Halfway along each side of a drone's battery bay, something must hang the floor from the roof, brace it fore and aft, and guide the pack that slides past. Four corner posts help, but assume that the two sides carry a 400 N landing load alone.

Datum: the middle of the side's outer face; x fore and aft, y up, z into the bay. The roof's underside is at y = 58 and the floor's top at y = −58. Both have 3.4 mm holes at x = ±41, z = 8 for M3 threads. From the roof down to y = 34, between x = −28 and 28, a leg fitting and two bars pass through.

The pack needs 6 mm of soft lining, which begins no further in than z = 2. It also needs air, and every gram counts. Quantity: 400 a year.

A channel does all three jobs: a web for bracing and guiding, and two flanges to bolt to roof and floor. It is laser cut from 1.5 mm 5052, which bends well, and folded on the brake. It is 100 mm long with 14 mm flanges.

A notch 59 wide and 27 deep clears the leg fitting and the bars. It splits the upper flange into two tabs, 20.5 mm long, with a hole for a flush clinch stud in each. A tab bends under 100 N × 6.5 mm / 7.7 mm³ = 84 MPa, less than half of what 5052-H32 stands. Flush studs leave nothing inside for the pack to catch on.

Below the notch, four windows leave a cross of 9 mm strips. The cross works as a diagonal brace fore and aft, while the openings save weight and air the pack. Their corners are rounded to 3 mm.

CAD program (CadQuery, mm):

```python
"""Side plate. The web lies on z = 0, with x fore and aft and y upright; its flanges reach in over and under the pack."""

import math
import cadquery as cq

CLINCH_STUD = (3, 6)  # M3 self-clinching stud, flush with the sheet
POST_L = 116
SIDE_X, SIDE_L, SIDE_T, SIDE_FLANGE, SIDE_NOTCH, SIDE_WINDOW, SIDE_BRACE = 72.5, 100, 1.5, 14, (59, 27), (78, 64, -13), 9
SIDE_STUDS = [(x, y) for x in (-64.5, 64.5) for y in (-41, 41)]


def side_openings(depth):
    """In a side plate's web: the notch for the leg socket's flange and the spars, and four windows round a cross brace."""
    width, height, y = SIDE_WINDOW
    openings = cq.Workplane("XY", origin=(0, y, 0)).rect(width, height).extrude(depth)
    for side in (-1, 1):
        brace = (
            cq.Workplane("XY", origin=(0, y, 0))
            .transformed(rotate=(0, 0, side * math.degrees(math.atan2(height, width))))
            .rect(2 * width, SIDE_BRACE)
            .extrude(depth)
        )
        openings = openings.cut(brace)
    notch = cq.Workplane("XY", origin=(0, POST_L / 2, 0)).rect(SIDE_NOTCH[0], 2 * SIDE_NOTCH[1]).extrude(depth)
    return openings.union(notch).edges("|Z").fillet(2 * SIDE_T)


flange, (stud_x, stud_y) = SIDE_FLANGE, SIDE_STUDS[-1]

inside = (
    cq.Workplane("XY", origin=(0, 0, SIDE_T))
    .box(SIDE_L, POST_L - 2 * SIDE_T, flange, centered=(True, True, False))
    .edges("|X and <Z")
    .fillet(SIDE_T)
)
stud_holes = (
    cq.Workplane("XZ")
    .pushPoints([(x, SIDE_X - stud_x) for x in (-stud_y, stud_y)])
    .circle(CLINCH_STUD[0] / 2)
    .extrude(POST_L / 2, both=True)
)
side = (
    cq.Workplane("XY")
    .box(SIDE_L, POST_L, flange, centered=(True, True, False))
    .edges("|X and <Z")
    .fillet(2 * SIDE_T)
    .cut(inside)
    .cut(side_openings(flange))
    .cut(stud_holes)
)

result = side
```
